A servo drives a ball screw through a jaw coupling. This part joins the screw's bearing block to the motor's flange and encloses the coupling. Distances run from the block's face along the screw's axis; positions are (across, up).

- Block at 0: M5 threads at (±35, ±13), 11 deep, and a Ø3 pin at (26, 0), 5 proud.
- A round bearing retainer, Ø43.96, stands on the block from 0.5 to 7.5, true to the screw. Its screw heads reach 11.5.
- Motor flange at 46: 60 square, with a Ø39.96 x 3 spigot, M5 threads at (±24, ±15), 11 deep, and a Ø3.1 pin hole at (26, 0).
- The flange is fitted to this part first. The pair then goes over the coupling, which swings Ø33, and is fastened from the motor's side.
- It carries a 1.4 kg motor, centred about 120 from the block, and 3.8 N m of torque.
- The bed is 31 below the axis.
- Dry room; 400 a year.

Motor and screw must share an axis, and the retainer already runs true to the screw. So the housing centres on it with a Ø44 recess, 13 deep, which also clears the screw heads by 1.5. A Ø40 bore takes the flange's spigot and passes the coupling with 3.5 to spare all round. Both diameters are bored in one set-up, in a block milled from 6061-T6 bar.

The fastening order sets the outline. The screws into the block go in from the motor's side, after the flange is on. At 35 across, their counterbores begin 30.25 from the axis, just outside the flange's 30. That needs a width of 84, which leaves 2.25 of wall. A height of 48 is enough for the rest and clears the bed by 7.

Both sets of screws are M5 x 45 in counterbores 10 deep, so 9 mm enter the threads. A pin hole in each face fixes the angle.

The part in CadQuery (millimetres):

```python
"""Coupling housing."""

from math import radians, tan
import cadquery as cq

LEAD_IN = 0.5
CLEARANCE = {4: 4.5, 5: 5.5}
COUNTERBORE = {4: 8, 5: 9.5}
DRILL_POINT = 140
RETAINER_D = 44
HOUSING_W, HOUSING_H, HOUSING_L, HOUSING_CORNER = 84, 48, 46, 4.5
HOUSING_BORE, HOUSING_RECESS = 40, 13
HOUSING_SCREWS, FLANGE_SCREWS = (70, 26), (48, 30)  # spans across and up
LONG_SCREW_SINK = 10
DOWEL_OFFSET = 26
DOWEL_TIGHT = 2.98
DOWEL_FREE = 3.1
DOWEL_DEPTH = 7


def front(z=0):
    return cq.Workplane(cq.Plane((0, 0, z), (1, 0, 0), (0, 0, -1)))


def back(z):
    return cq.Workplane("XY", origin=(0, 0, z))


def turned(*profile):
    """The solid of revolution of a profile of (diameter, z)."""
    return (
        cq.Workplane("XZ")
        .polyline([(d / 2, z) for d, z in profile])
        .close()
        .revolve(360, (0, 0), (0, 1))
    )


def point_length(d, angle=DRILL_POINT):
    return d / 2 / tan(radians(angle / 2))


def dowel_hole(d):
    depth = DOWEL_DEPTH + 1
    return turned((0, 0), (d + 0.6, 0), (d, -0.3), (d, -depth), (0, -depth - point_length(d)))


bore = turned(
    (0, 0),
    (RETAINER_D + 2 * LEAD_IN, 0),
    (RETAINER_D, LEAD_IN),
    (RETAINER_D, HOUSING_RECESS),
    (HOUSING_BORE, HOUSING_RECESS),
    (HOUSING_BORE, HOUSING_L - LEAD_IN),
    (HOUSING_BORE + 2 * LEAD_IN, HOUSING_L),
    (0, HOUSING_L),
)

housing = (
    cq.Workplane("XY")
    .box(HOUSING_W, HOUSING_H, HOUSING_L, centered=(True, True, False))
    .edges("|Z")
    .chamfer(HOUSING_CORNER)
    .cut(bore)
    .copyWorkplane(front())
    .rarray(*FLANGE_SCREWS, 2, 2)
    .cboreHole(CLEARANCE[5], COUNTERBORE[5], LONG_SCREW_SINK)
    .copyWorkplane(back(HOUSING_L))
    .rarray(*HOUSING_SCREWS, 2, 2)
    .cboreHole(CLEARANCE[5], COUNTERBORE[5], LONG_SCREW_SINK)
    .cut(dowel_hole(DOWEL_FREE).rotate((0, 0, 0), (1, 0, 0), 180).translate((DOWEL_OFFSET, 0, 0)))
    .cut(dowel_hole(DOWEL_TIGHT).translate((DOWEL_OFFSET, 0, HOUSING_L)))
)

result = housing
```
